A hand coffee mill needs a container that holds one fill of beans over its burrs and gives the mill its looks. Heights are from the seat on which it stands.

Requirements:
- Hold at least 70 cm3 of beans and let them slide down.
- Fit over a steel flange, 56.8 mm across up to 9.3, sloping in to a 53.4 rim that ends at 12.5.
- Fasten to four M4 threads in that flange, at height 5, at 45°, 135°, 225° and 315°.
- Go on from above, over a 16 mm tube that reaches 69.5 and three arms that reach 25.5 from the axis, up to height 26.5, or 30.3 with their screw heads.
- Take a loose lid, 48.2 inside its rim and 5.5 deep.
- Leave room for lid and crank: the crank's hub comes down to 95.5.
- Carry no grinding load; no leaded metal. Keep it light.
- 200 a year.

Only beans and a loose lid load this piece, so it can be thin: 0.6 mm C260 brass, which is lead-free and soft enough to spin. At 200 a year spinning needs only a mandrel, split here because the vase shape is narrower at its neck than at its belly.

The skirt is 57 mm inside and slips over the 56.8 mm flange. Above it the waist closes in round the flange's rim, so few beans can get behind it. The belly opens to about 66 mm and holds much of the fill. The neck is 45.8 mm inside and slightly narrower just below the mouth, which leaves at least 14 mm round the tube for beans to pass. The mouth ends at 75.3 mm, above the tube. It is 47.6 mm outside, so the lid drops on with 0.3 mm all round, and its lip is turned in to stiffen the edge. All corners are rounded for spinning. Four 4.5 mm holes for the M4 screws are drilled afterwards, since spinning would pull them out of shape.

CAD program (CadQuery, mm):

```python
"""Hopper."""

import math

import cadquery as cq

SKIRT_Z = 78.5
SKIRT_SCREW_Z, SKIRT_SCREW_ANGLES, SKIRT_HOLE = 83.5, (45, 135, 225, 315), 4.5
WALL, SKIRT_R, MOUTH_R, MOUTH_Z = 0.6, 28.5, 23.2, 74.7
HOPPER = [(20, MOUTH_Z), (MOUTH_R, MOUTH_Z, 1.2),  # lip turned in
          (MOUTH_R, 68, 3), (22, 65.5, 1.8), (28.2, 57.8, 1.2), (23.7, 54.5, 1.8), (23.7, 51.7, 1.2), (22.9, 50.5, 1.8),
          (22.9, 39, 8), (32.6, 32.5, 6), (33, 20, 18), (26.2, 12, 1.8), (SKIRT_R, 9.8, 1.5), (SKIRT_R, 0)]


def corner_arcs(profile, offset):
    """Start, middle and end of each rounded corner, moved to the left by offset."""
    arcs = []
    for before, corner, after in zip(profile, profile[1:], profile[2:]):
        p, radius = cq.Vector(*corner[:2]), corner[2]
        u = (cq.Vector(*before[:2]) - p).normalized()
        v = (cq.Vector(*after[:2]) - p).normalized()
        bisector = (u + v).normalized()
        half = u.getAngle(v) / 2
        centre = p + bisector * (radius / math.sin(half))
        tangent = radius / math.tan(half)
        turns_left = v.cross(u).z > 0
        scale = (radius - offset if turns_left else radius + offset) / radius
        arcs.append((centre + (p + u * tangent - centre) * scale,
                     centre - bisector * (radius * scale),
                     centre + (p + v * tangent - centre) * scale))
    return arcs


def spun(profile):
    (top_r, top_z), (foot_r, foot_z) = profile[0], profile[-1]
    shell = cq.Workplane("XZ").moveTo(top_r, top_z)
    for start, middle, end in corner_arcs(profile, 0):
        shell = shell.lineTo(start.x, start.y).threePointArc((middle.x, middle.y), (end.x, end.y))
    shell = shell.lineTo(foot_r, foot_z).lineTo(foot_r + WALL, foot_z)
    for start, middle, end in reversed(corner_arcs(profile, WALL)):
        shell = shell.lineTo(end.x, end.y).threePointArc((middle.x, middle.y), (start.x, start.y))
    return shell.lineTo(top_r, top_z + WALL).close().revolve(360, (0, 0, 0), (0, 1, 0))


hopper = spun(HOPPER)
screw_hole = (
    cq.Workplane("YZ", origin=(SKIRT_R, 0, SKIRT_SCREW_Z - SKIRT_Z))
    .circle(SKIRT_HOLE / 2)
    .extrude(2, both=True)
)
for angle in SKIRT_SCREW_ANGLES:
    hopper = hopper.cut(screw_hole.rotate((0, 0, 0), (0, 0, 1), angle))

result = hopper
```
